- Joins a driven wheel of a cleaning robot to the last gear of its gearbox, and carries the wheel.
- Datum: the inner end of the gear's hub. The hub is plastic, 18 mm long, and turns in two bushes on journals 11.84 mm in diameter. The outer bush is centred at 16.5 mm.
- The plastic wheel is centred at 29.7 mm and ends at 38.7. A housing wall stands 1 mm inside the datum.
- Both bores will be moulded to suit this part.
- Torque 0.3 N m, 0.9 at a jam. The wheel carries 22 N, three times that on a bump.
- Wet floors and detergent.
- 60,000 a year.

Torque has to pass from one plastic bore to another. A round shaft would need a knurl, flat or key; hexagon bar brings its flats with it, and all that is left is to saw it off and deburr both ends, since a burr would shave the plastic bores as they are pressed on. Stainless 303 stands wet floors and cuts cleanly.

The size is 7 mm across flats. Its corners measure 8.1 mm, which leaves about 1.9 mm of plastic under the 11.84 mm journals.

Bending is mild. On a bump, 66 N acts 13.2 mm beyond the outer bush, so 870 N mm on a section modulus of about 36 mm³ gives 24 MPa.

At 33 mm long it starts flush with the hub, clear of the housing wall, and reaches 3.3 mm past the wheel's middle. It still ends inside the wheel, so no metal shows. Both bores are pressed on.

The model, in OpenSCAD:

```openscad
// Axle.

$fn = 96;

HEX = 7;
AXLE_L = 33;

module hexagon(across) {
    circle(d = across / cos(30), $fn = 6);
}

linear_extrude(height = AXLE_L)
    hexagon(HEX);
```
